Rear wheels for a light indoor car, two a year. Distances are from the wheel's outer face, going inward.

- Axle: 8 mm ground rod with a flat 3.5 mm from its axis. The flat is 8 mm long and centred 13.5 mm in.
- A spacer's end butts against the wheel 18 mm in.
- A silicone tread is moulded cold onto the rim: 9 mm wide, 110 mm over the outside, about 1 mm thick. It must not creep off sideways.

The wheel carries up to 11 N and passes up to 0.4 N m to the axle. One of the two is removed at every reload, so a single screw has to release it, reached from the rim side with a hex key. Keep it light.

For two light wheels without tooling, printing in PLA is the obvious route. The wheel prints on its outer face, and the bore is then reamed to 8.1 mm for a sliding fit.

The rim is 108 mm across and 9 mm wide. A vee groove 4 mm wide and 1 mm deep keys the tread against sideways creep. Five windows of 58° save weight and leave spokes that are about 4.3 mm wide at their narrowest, just outside the hub. Under 11 N a spoke sees 11 / (4.3 x 9) = 0.3 MPa. The torque loads it harder, in bending: a fifth of 0.4 N m is 80 N mm, and on a section modulus of 9 x 4.3² / 6 = 28 mm³ that makes at most 2.9 MPa, still far below the 50 MPa or so that PLA bears along its layers.

The hub is 29 mm across and runs in to 18 mm, where it meets the spacer. Its inner half stands clear of the disc, so a radial M3 screw at 13.5 mm can be reached past the rim. The screw runs in a brass insert, because a thread in PLA would wear out with repeated reloading, and bears on the axle's flat.

The part in FreeCAD (millimetres):

```python
"""Rear wheel."""

from math import asin, cos, degrees, radians, sin, sqrt
import FreeCAD as App
import Part
from FreeCAD import Vector

REAR_D = 110
TREAD = 1
WHEEL_W = 9
HUB_D = 29
KEY_W, KEY_DEPTH = 4, 1  # vee groove that keys the tread to the rim
REAR_HUB = 18
WINDOWS = 5
REAR_WINDOW_R, REAR_WINDOW_ANGLE, REAR_WINDOW_CORNERS = 44.5, 58, (4, 8.5)
REAR_WINDOW_TURN = 48
REAR_SCREW_AT = 13.5
AXLE_BORE = 8.1
INSERT_D = 4
INSERT_L = 4
M3_CLEAR = 3.4
INSERT_SUNK = 0.3
LEAD_IN = 0.4
ORIGIN = Vector(0, 0, 0)
AXIS_Z = Vector(0, 0, 1)


def polar(r, angle):
    return r * cos(radians(angle)), r * sin(radians(angle))


def lathe_section(*points):
    """A half section of (radius, z) corners, ready to revolve about Z."""
    corners = [Vector(r, 0, z) for r, z in points]
    return Part.Face(Part.makePolygon(corners + corners[:1]))


def axle_hole_section(length, bore=AXLE_BORE, lead=LEAD_IN):
    r = bore / 2
    return lathe_section((0, 0), (r + lead, 0), (r, lead), (r, length - lead), (r + lead, length), (0, length))


def hub_screw_plane(hub_d, z, turn=0):
    """Where the insert of a radial hub screw lies, looking outward."""
    return Vector(*polar(hub_d / 2 - INSERT_SUNK, turn), z), Vector(*polar(1, turn), 0)


def hub_screw_hole(hub_d, z, turn=0):
    """The seat of the insert, and the way for the screw down to the axle."""
    origin, outward = hub_screw_plane(hub_d, z, turn)
    top = origin + outward
    inward = outward * -1
    seat = Part.makeCylinder(INSERT_D / 2, INSERT_L + 1.4, top, inward)
    way = Part.makeCylinder(M3_CLEAR / 2, hub_d / 2, top, inward)
    return seat.fuse(way)


def rim_line(d):
    r, mid = d / 2 - TREAD, WHEEL_W / 2
    return [(r, 0), (r, mid - KEY_W / 2), (r - KEY_DEPTH, mid), (r, mid + KEY_W / 2), (r, WHEEL_W)]


def window_corner(r, centre_r, corner):
    """A rounded window corner: its end on the arc, its middle, its end on the side."""
    half = REAR_WINDOW_ANGLE / 2
    angle = half - degrees(asin(corner / centre_r))
    centre = Vector(*polar(centre_r, angle), 0)
    on_arc = Vector(*polar(r, angle), 0)
    on_side = Vector(*polar(sqrt(centre_r**2 - corner**2), half), 0)
    towards = (on_arc - centre) + (on_side - centre)
    middle = centre + towards * (corner / towards.Length)
    return on_arc, middle, on_side


def window_face():
    r = HUB_D / 2 - 0.2
    c_in, c_out = REAR_WINDOW_CORNERS
    a, b, c = window_corner(r, r + c_in, c_in)
    f, e, d = window_corner(REAR_WINDOW_R, REAR_WINDOW_R - c_out, c_out)
    a2, b2, c2, d2, e2, f2 = [Vector(p.x, -p.y, 0) for p in (a, b, c, d, e, f)]
    outline = [
        Part.Arc(a, b, c),
        Part.LineSegment(c, d),
        Part.Arc(d, e, f),
        Part.Arc(f, Vector(REAR_WINDOW_R, 0, 0), f2),
        Part.Arc(f2, e2, d2),
        Part.LineSegment(d2, c2),
        Part.Arc(c2, b2, a2),
        Part.Arc(a2, Vector(r, 0, 0), a),
    ]
    return Part.Face(Part.Wire([g.toShape() for g in outline]))


wheel = lathe_section((0, 0), *rim_line(REAR_D), (0, WHEEL_W)).revolve(ORIGIN, AXIS_Z, 360)
window = window_face().extrude(Vector(0, 0, WHEEL_W))
for i in range(WINDOWS):
    wheel = wheel.cut(window.rotated(ORIGIN, AXIS_Z, REAR_WINDOW_TURN + i * 360 / WINDOWS))
wheel = wheel.fuse(Part.makeCylinder(HUB_D / 2, REAR_HUB)).removeSplitter()
wheel = wheel.cut(axle_hole_section(REAR_HUB).revolve(ORIGIN, AXIS_Z, 360))
wheel = wheel.cut(hub_screw_hole(HUB_D, REAR_SCREW_AT))

result = wheel.removeSplitter()
Part.show(result)
```
